- Cross-member in the floor frame of an exhibition stand that carries a 19 kg aircraft. It keeps two long rails parallel.
- The rails are round stainless steel 304 tubes, 16 mm outside with a 1.5 mm wall. Their axes are parallel, 258 mm apart and 8 mm above the floor. The member meets both at right angles, at the same height.
- The stand's legs lean inward and push the rails apart with about 20 N.
- The whole frame rests on a flat floor. It is in full view, polished, and wiped clean often.
- 300 a year.

With the frame flat on the floor, this member hardly bends. It only has to tie the rails, and 20 N on a tube's 68 mm² is nothing. Looks and joining decide instead.

I use the rails' own tube, 16 x 1.5 mm in stainless 304. It then touches the floor along with them, welds to an equal wall and polishes to the same surface.

Each end is sawn and coped to a 16.1 mm saddle, so the tube sits round the rail with a gap that a TIG weld closes easily. A full cope between equal tubes would end in two thin points that burn away under the torch. The ears are therefore cut off square, 3.5 mm short of the rail's axis. That makes the piece 251 mm long over its ears and 242 mm between the saddles' floors.

A 3 mm hole through the wall at mid-length vents the tube. Without it, a tube welded all round at both ends is sealed, and the heated air blows out through the last of the weld and leaves a pinhole. The hole is on the underside, where it doesn't show, and is drilled before the tube is welded in.

The model, in build123d:

```python
"""Middle rung. The origin is the tube's middle, 8 mm above the floor: x runs along the tube, y up, and z along the rails."""

from build123d import *

BOND = 0.1
BASE_TUBE = 16
RAIL_X = 129
BASE_WALL = 1.5
COPE_EAR = 3.5
VENT_D = 3
COPE_D = BASE_TUBE + BOND
MIDDLE_RUNG_SPAN = 2 * RAIL_X
span = MIDDLE_RUNG_SPAN

with BuildPart() as tube:
    with BuildSketch(Plane.YZ):
        Circle(BASE_TUBE / 2)
        Circle(BASE_TUBE / 2 - BASE_WALL, mode=Mode.SUBTRACT)
    extrude(amount=span / 2 - COPE_EAR, both=True)
    with Locations((-span / 2, 0), (span / 2, 0)):
        Cylinder(COPE_D / 2, 2 * BASE_TUBE, mode=Mode.SUBTRACT)
    with Locations((0, -BASE_TUBE / 2)):
        Cylinder(VENT_D / 2, BASE_TUBE, rotation=(90, 0, 0), mode=Mode.SUBTRACT)  # vents the weld, through the lower wall only

result = tube.part
```
